Close the top of a bench mill, flush with its side walls at 800 mm above the bench, over a head that can rise to 795. The walls' inner faces are 764 apart and bring countersunk M5 screws at height 788, 365 and 555 back from the control strip; the rear panel lies at 833.5 with M4 screws at height 786, in the middle and 250 either side; and a partition, from 611.5 to 624.5, reaches up to 798.5. In front, the hood's rear edge swings back as far as 307.7 when it opens, and an M4 earth lug is needed near the rear left corner; 60 a year, indoors.

Only 5 mm lies between the head's highest point and the top of the machine, so the roof has to be thin, and its stiffness has to come from the edges. It is a tray of 1.5 mm steel, laser-cut, with four bends and powder coat. That leaves 3.5 mm over the head. Between front lip and partition the sheet sags about 0.2 mm under its own weight.

Side and rear flanges are 25 deep and carry press nuts, so every screw goes in from outside. The side flanges are interrupted from 609.5 to 626.5, where the partition runs from wall to wall. The tray is 763 wide over these flanges: at 764, the same as the space between the walls, it would jam, as the coat adds almost 0.2. The screws draw the flanges in front of the partition out to the walls, and behind it, where there are none, about 0.4 stays open on each side.

The front lip is 15 deep and stands at 309, 1.3 mm behind the hood's swing. A plain hole in the rear flange, 340 left of the middle, takes the earth screw. Round it the flange's inner face is masked, 12 mm across, before the powder coat, so that the lug lies on bare steel; on the coat it would have no sure contact.

CAD program (FreeCAD, mm):

```python
"""Roof."""

import math

import FreeCAD as App
import Part
from FreeCAD import Vector

CLEARANCE = {3: 3.4, 4: 4.5, 5: 5.5, 6: 6.6}
CLINCH = {4: (5.4, 7.9), 5: (6.4, 8.7)}  # shank and body of a press nut
SHEET = 1.5
BACK = (0, 1, 0)
FORE = (0, -1, 0)
SIDES = (-1, 1)
WIDTH = 780
DEPTH = 835
ROOF = 800
WALL_T = 8
INNER = WIDTH / 2 - WALL_T
REAR = DEPTH - SHEET
ROOF_SCREWS = [(365, 788), (555, 788)]
ROOF_FRONT, ROOF_LIP, FLANGE = 309, 15, 25
ROOF_NUTS = [(x, REAR - SHEET, ROOF - 14) for x in (-250, 0, 250)]
PARTITION_Y = 611.5
PARTITION_RIB = 13
ROOF_EARTH = (-340, 786)
BAY_Y = PARTITION_Y + PARTITION_RIB


def at_x(x, points):
    return [(x, *p) for p in points]


def at_y(y, points):
    return [(p[0], y, p[1]) for p in points]


def outline(corners):
    """A face in XY through corners (point, radius)."""
    bends = []
    for i, (p, r) in enumerate(corners):
        if not r:
            bends.append((p,))
            continue
        a = (p - corners[i - 1][0]).normalize()
        b = (corners[(i + 1) % len(corners)][0] - p).normalize()
        turn = a.getAngle(b) / 2
        cut = r * math.tan(turn)
        middle = p + (b - a).normalize() * (r / math.cos(turn) - r)
        bends.append((p - a * cut, middle, p + b * cut))
    edges = []
    for i, bend in enumerate(bends):
        edges.append(Part.LineSegment(bends[i - 1][-1], bend[0]).toShape())
        if len(bend) == 3:
            edges.append(Part.Arc(*bend).toShape())
    return Part.Face(Part.Wire(edges))


def bent(line, t=SHEET):
    """The section of a folded sheet that lies to the left of line; the inside radius is one thickness."""
    points = [Vector(*p, 0) for p in line]
    ways = [(b - a).normalize() for a, b in zip(points, points[1:])]
    near, far = [], []
    for p, a, b in zip(points, ways[:1] + ways, ways + ways[-1:]):
        q = p + Vector(-a.y - b.y, a.x + b.x, 0) * (t / (1 + a.dot(b)))
        turn = a.cross(b).z
        radii = (0, 0) if abs(turn) < 1e-6 else (2 * t, t) if turn > 0 else (t, 2 * t)
        near.append((p, radii[0]))
        far.append((q, radii[1]))
    return outline(near + far[::-1])


def prism(face, axis, limits):
    """Extrudes a face along x (drawn in y, z) or y (x, z)."""
    low, high = sorted(limits)
    solid = face.extrude(Vector(0, 0, high - low))
    if axis == "x":
        solid.Placement = App.Placement(Vector(low, 0, 0), App.Rotation(Vector(1, 1, 1), 120))
    else:
        solid.Placement = App.Placement(Vector(0, high, 0), App.Rotation(Vector(1, 0, 0), 90))
    return solid


def drilled(points, way, d, depth):
    return [Part.makeCylinder(d / 2, depth, Vector(*p), Vector(*way)) for p in points]


def cleared(points, way, m, depth):
    return drilled(points, way, CLEARANCE[m], depth)


edge, under = 2 * SHEET, ROOF - FLANGE
half = INNER - 0.5  # the coated tray has to drop in between the walls
roof = prism(bent([(REAR, under), (REAR, ROOF), (ROOF_FRONT, ROOF), (ROOF_FRONT, ROOF - ROOF_LIP)]), "x", (edge - half, half - edge))
for run in ((ROOF_FRONT + edge, PARTITION_Y - 2), (BAY_Y + 2, REAR - edge)):
    roof = roof.fuse(prism(bent([(half, under), (half, ROOF), (-half, ROOF), (-half, under)]), "y", run))
roof = roof.removeSplitter()

holes = []
for side in SIDES:
    holes += drilled(at_x(side * half, ROOF_SCREWS), (-side, 0, 0), CLINCH[5][0], SHEET)
holes += drilled(ROOF_NUTS, BACK, CLINCH[4][0], SHEET)
holes += cleared(at_y(REAR, [ROOF_EARTH]), FORE, 4, SHEET)  # inner face masked 12 across before the coat, for the earth lug

result = roof.cut(holes)
Part.show(result)
```
